This part closes the back of a motor and carries the shaft's rear bearing. Positions are mm behind the motor body's rear face; minus means inside the body.
- Body: bore 68 H7, four M4 threads at 30 x 82. Air enters its corners, from 23 to 38.5 sideways and 27 to 44 up and down from the axis.
- A steel bearing sleeve, outside 38.08, from -17 to -3.4, must stay tight at 70 °C.
- Shaft nut: outside 25, up to 1.
- Turning fan bush: neck 16 from 2 to 5.5, then a disc of 28 to 10. No contact, though the shaft may float 0.5 axially; dust must stay out. The fan, 62 across, starts at 10.
- Fan cover: two M4 screws, 39.5 above and below the axis. Its walls surround this part and leave it 89.7 up and down and 75.5 sideways.
- Load: 70 N radial, 50 N axial from a spring.
- Make 1,500 a year.

The loads are light, so 6061-T6 aluminium does. It is turned, and only the ears and holes are milled and drilled.

The sleeve sits in a 38 bore, 0.08 tight, against a floor. At 70 °C it loses 38 × 11e-6 × 50 = 0.02 of that and still grips. The hub round it is 46 outside, an even 4 mm wall.

The spigot is 67.96 and 4 long. The flange is 8 thick, 73 round, with ears 40 wide and 89 across. The ears reach the screws and leave most of each air opening free. The same ears hold the cover's two M4 threads.

Towards the fan, bores of 16.3 and 28.3 leave 0.15 round the bush's neck and disc. The face between them stands 1 mm short of the disc, so the shaft can float without touching. A 27 mm room clears the nut.

CAD program (build123d, mm):

```python
"""Rear shield.

z runs back from the motor body's front face, so the brief's zero, the body's rear face, is at z = LENGTH; y is up.
"""

import math
from build123d import *

EDGE = 0.5
M4_CLEAR = 4.5
LENGTH = 137
BOLT_GRID = (30, 82)  # the body's M4 threads
REAR_BORE = 68
FLANGE_T = 8
EAR_R = 3
SPIGOT_PLAY = 0.04
SEAL_GAP = 0.15
REAR_B = 9
REAR_Z = 121
REAR_END = REAR_Z + REAR_B
WAVE_HIGH = 1.6  # 3.0 free, 50 N as fitted
SPRING_SEAT = REAR_END + WAVE_HIGH
SLEEVE_D, SLEEVE_Z, SLEEVE_END = 38, REAR_Z - 1, SPRING_SEAT + 2
HUB_D, HUB_END, REAR_ROOM = 46, LENGTH - 4, 26  # the hub's wall is even all along the bearing
SHIELD_D, SHIELD_EAR, SHIELD_SPAN, SHIELD_END = 73, 40, 89, LENGTH + FLANGE_T
TAIL_Z = 139
BUSH_NECK = 16
BUSH_DISC = 28
DISC_Z, FLOAT = 142.5, 1  # the rear labyrinth leaves the shaft room to float
POST_Y = 39.5
UP = (Align.CENTER, Align.CENTER, Align.MIN)
CUT = Mode.SUBTRACT
BOLTS = [(p.position.X, p.position.Y) for p in GridLocations(*BOLT_GRID, 2, 2)]
POSTS = [(0, POST_Y), (0, -POST_Y)]


def steps(z, *rows, mode=Mode.ADD):
    """A stepped round from z on: each row is a diameter and where it ends."""
    for d, end in rows:
        with Locations((0, 0, z)):
            Cylinder(d / 2, end - z, align=UP, mode=mode)
        z = end


def rims(piece, *places):
    """The round edges about the axis at each (diameter, z)."""
    return [e for e in piece.edges().filter_by(GeomType.CIRCLE) for d, z in places
            if abs(2 * e.radius - d) < 0.1 and (e.arc_center - Vector(0, 0, z)).length < 0.1]


def eared(d, ear, span):
    """A round flange with an ear above and below, which leaves the ducts open."""
    tangent = math.atan2(span, ear) - math.acos(d / math.hypot(ear, span))
    x, y = d / 2 * math.cos(tangent), d / 2 * math.sin(tangent)
    with BuildSketch() as flange:
        with BuildLine():
            Polyline((x, y), (ear / 2, span / 2), (-ear / 2, span / 2), (-x, y))
            mirror(about=Plane.XZ)
            for side in (1, -1):
                ThreePointArc((side * x, y), (side * d / 2, 0), (side * x, -y))
        make_face()
        corners = flange.vertices().group_by(Axis.Y)
        fillet(corners[0] + corners[-1], EAR_R)
    return flange.sketch


with BuildPart() as shield:
    steps(SLEEVE_Z, (HUB_D, HUB_END), (REAR_BORE - SPIGOT_PLAY, LENGTH))
    extrude(Pos(Z=LENGTH) * eared(SHIELD_D, SHIELD_EAR, SHIELD_SPAN), FLANGE_T, dir=(0, 0, 1))
    steps(SLEEVE_Z, (SLEEVE_D, SLEEVE_END), (REAR_ROOM + 1, TAIL_Z), (BUSH_NECK + 2 * SEAL_GAP, DISC_Z - FLOAT),
          (BUSH_DISC + 2 * SEAL_GAP, SHIELD_END), mode=CUT)
    chamfer(rims(shield, (HUB_D, SLEEVE_Z), (SLEEVE_D, SLEEVE_Z), (REAR_BORE, HUB_END)), EDGE)
    with Locations(*BOLTS):
        Hole(M4_CLEAR / 2, SHIELD_END)
    with Locations(*POSTS):
        Hole(2, SHIELD_END)

result = shield.part
```
